Behind the filters of a recirculating kitchen hood, hot greasy air meets this rear wall, which also passes about a third of the hood's weight, taken as 4 kN, down to the panels it stands on. It fits between side housings 1219 mm apart and is 870 mm high. From the middle of its lower front edge, four M6 bolts go down into the panels below, 20 back, at 49.5 and 439.5 to each side. Three heat detectors with 20 mm threaded necks pass through it 184 up, in the middle and 400 to each side, and a grommet for a 25 mm hole sits 538 up in the middle, inside a closed switch box that is welded to the wall's front and keeps grease from the hole. A flat rear cover closes the space behind, its outer face 51 back, with 4.2 mm tapping screws 10 mm from top and bottom at 186.5 and 559.5 to each side.

Grease must not get behind this wall, so its face is one unbroken sheet of 304 stainless, 1.2 mm thick, with holes only for detectors, wiring and fixings. Its ends are plain, for continuous welds to the housings.

Top and bottom are folded back 49.8 mm, which leaves 1.2 mm for the cover. The bottom flange is also the foot that the four bolts hold, through 7 mm holes. A hand reaches them while the cover is off. Each flange ends in a 20 mm return with the cover's 3.2 mm pilot holes along its middle.

A third of 4 kN over 1219 × 1.2 mm is 0.9 MPa. A plain sheet this thin, held along its four edges, already bulges at about 0.8 MPa, but the welds to the housings keep its ends straight. By the effective-width rule a strip of 35 mm beside each weld still works up to yield, and these two strips alone carry the load at 16 MPa, against a yield of 205 MPa. So the wall may bulge a little, but it holds. Detector holes are 20.4 mm, so the necks slip in and nuts clamp them from the dry side. All of it is laser cut and folded on the brake.

The part in FreeCAD (millimetres):

```python
"""Rear liner.

x runs from the hood's middle, y back from its front, z up from the floor.
The middle of the liner's lower front edge is at (0, 1219, 1746).
"""

import FreeCAD as App
import Part
from FreeCAD import Vector

SIDES = -1, 1
T = 1.2
R = 1.5  # inside radius on the brake
LIP = 20  # return flanges; the cover screws stand in their middle
PILOT = 3.2
BOLT_HOLE = 7
GROMMET_HOLE = 25
HALF, OUT = 609.5, 727  # inner and outer faces of the side housings
REAR, DEPTH = 1219, 1270  # inner and outer rear faces
SEAT, TOP = 1746, 2616  # top of the walls, top of the hood
WALL = 48  # thickness of the side walls
WALL_X = OUT - WALL
PANEL_Y, PANEL_HOLES = REAR + LIP, (100, 250, 290)  # bolt line of a rear panel, holes from its middle
DETECTOR_D = 20
CANOPY_XS = -400, 0, 400


def row(first, last, count):
    return [first + (last - first) * k / (count - 1) for k in range(count)]


SCREWS = [(x, z) for x in row(-HALF + 50, HALF - 50, 4) for z in (SEAT + LIP / 2, TOP - LIP / 2)]
BOLTS = [(s * (WALL_X / 2 + x), PANEL_Y) for s in SIDES for x in (PANEL_HOLES[0], -PANEL_HOLES[2])]
DETECTORS = [(x, 1930) for x in CANOPY_XS]
GROMMET = (0, 2284)

back = DEPTH - T


def rounded_bar(half, inset, radius):
    bar = Part.makeBox(
        2 * half, back - REAR - 2 * inset, TOP - SEAT - 2 * inset,
        Vector(-half, REAR + inset, SEAT + inset),
    )
    return bar.makeFillet(radius, [e for e in bar.Edges if e.BoundBox.XLength > half])


# folded sheet: a rounded tube, open at the rear between the return flanges
liner = rounded_bar(HALF, 0, R + T).cut(rounded_bar(HALF + 1, T, R))
opening = Part.makeBox(
    2 * HALF + 2, 20, TOP - SEAT - 2 * LIP, Vector(-HALF - 1, back - 10, SEAT + LIP)
)
liner = liner.cut(opening)

forward = Vector(0, -1, 0)

# screws of the back cover, in the return flanges
holes = [Part.makeCylinder(PILOT / 2, 7, Vector(x, DEPTH, z), forward) for x, z in SCREWS]

# bolts to the rear panels, in the bottom flange
holes += [Part.makeCylinder(BOLT_HOLE / 2, 4 * T, Vector(x, y, SEAT - T)) for x, y in BOLTS]

# detectors and grommet, in the web
web = REAR + 2 * T
holes += [
    Part.makeCylinder((DETECTOR_D + 0.4) / 2, 4 * T, Vector(x, web, z), forward)
    for x, z in DETECTORS
]
holes.append(
    Part.makeCylinder(GROMMET_HOLE / 2, 4 * T, Vector(GROMMET[0], web, GROMMET[1]), forward)
)

result = liner.cut(holes)
Part.show(result)
```
